The stirring head of a cooker hinges up by 70°. A pawl on the head drops into your fixed part, which must lock the head when it is down, and catch it at least every 15° on the way up, also at the top.

Datum: the hinge axis; y to the rear, z up.

- Head down, the pawl's pivot is at y −33.9, z 54.3, and the pawl points to the rear, 6° downward. Its tooth lies 29.5 to 34.5 mm along it, and its tip is 1 mm below the line through the pivot. The pivot travels with the head.
- A hub of 18 mm diameter turns on the axis, in the same plane.
- The part stands on a steel plate at z −19, which is free from y 12 to 40.

If the stirrer jams, it lifts the locked head, and the tooth pushes to the rear with 720 N. A raised head rests on its notch with about 90 N. Let go between two notches, it falls onto the lower one, cushioned only by its 12 mm shaft, which gives about 3 mm per kN at the tooth. Steam and grease are normal. One per machine, 800 a year.

Two duties call for two kinds of notch. The first has square flanks, and only 0.5 mm of play behind it. The other five, 14° apart up to 70°, have a square flank against falling and a 37° ramp on the other side, over which the tooth rides when the head is raised.

A plain square locking flank would hold the tooth by friction alone. Once the 0.5 mm is taken up, the tooth is slightly tilted and would bear on the flank's outer corner, 3.4 mm above the line through the pivot, so the push would turn it outward with 720 × 3.4 = 2.4 N m. Greased steel, with a friction of 0.1, holds it with 0.1 × 720 × 34.5 = 2.5 N m, which leaves no margin. So the flank is set back by 0.3 mm from 1 mm above that line outward; only 720 × 1 = 0.7 N m then lifts the tooth, and friction holds it three times over.

All of it fits a flat sector of 54 mm radius, laser cut from 4 mm stainless 304; a few tenths of scatter disappear in the play. Its inner edge stays 5 mm clear of the hub.

At 720 N the locking flank bears on the 2 mm below its set-back, with 720/(4 × 2) = 90 MPa. The foot is the weakest section. It is 23 mm long, welded to the plate, and the push acts 68 mm above it: 720 × 68/(4 × 23²/6) = 139 MPa, below the 205 MPa at which annealed 304 yields.

A head that falls through 14° (0.244 rad) brings 90 N × 52 mm × 0.244 = 1.1 J. Against the shaft's give, that makes a blow of 90 + √(2 × 1100/0.003) = 950 N. It acts at most 61 mm from the foot's middle: 950 × 61/(4 × 23²/6) = 164 MPa, still below yield.

Tumbling takes off the burrs that would catch the tooth.

The model, in CadQuery:

```python
"""Latch sector. The first notch is square on both flanks: it locks the head down against the stirrer until the pawl is lifted. The others are a ratchet that catches the raised head."""

import cadquery as cq
from math import cos, radians, sin


def polar(r, angle):
    return r * cos(radians(angle)), r * sin(radians(angle))


def turned_by(point, angle, shift=(0, 0)):
    c, s = polar(1, angle)
    return shift[0] + point[0] * c - point[1] * s, shift[1] + point[0] * s + point[1] * c


HEAD_OPEN = 70
BLOCK_H = 19
TOP_REAR = 40
SECTOR_T, SECTOR_R = 4, 54
PIVOT_R = 64
PIVOT_ANGLE = 122
PAWL_PIVOT = polar(PIVOT_R, PIVOT_ANGLE)
PAWL_AIM = -6
TOOTH, TOOTH_TIP, NOTCH_PLAY, NOTCHES, RAMP = (29.5, 34.5), -1, 1, 6, 37
LOCK_PLAY = 0.5  # behind the tooth, in the notch that locks the head down
SET_BACK_FROM, SET_BACK = 1, 0.3  # the locking flank, from so far above the line through the pawl's pivot: the push must not turn the tooth out

flank, toe, foot = TOOTH[0] - NOTCH_PLAY, TOOTH[1] + 0.2, (15, TOP_REAR - 2)
locking = TOOTH[1] + LOCK_PLAY
lock = [(flank, 10), (flank, TOOTH_TIP), (locking, TOOTH_TIP), (locking, SET_BACK_FROM), (locking + SET_BACK, SET_BACK_FROM), (locking + SET_BACK, 10)]
ratchet = [(flank, 10), (flank, TOOTH_TIP), (toe, TOOTH_TIP), turned_by((10, 0), RAMP, (toe, TOOTH_TIP))]

sector = (
    cq.Workplane("YZ")
    .polyline([polar(SECTOR_R, 102), (-4, 18), (foot[0], 8), (foot[0], -BLOCK_H), (foot[1], -BLOCK_H), polar(SECTOR_R, 10)])
    .threePointArc(polar(SECTOR_R, 56), polar(SECTOR_R, 102))
    .close()
    .extrude(SECTOR_T)
)
for k, notch in enumerate([lock] + [ratchet] * (NOTCHES - 1)):
    corners = [turned_by(turned_by(p, PAWL_AIM, PAWL_PIVOT), -HEAD_OPEN * k / (NOTCHES - 1)) for p in notch]
    sector = sector.cut(cq.Workplane("YZ").polyline(corners).close().extrude(SECTOR_T))

result = sector
```
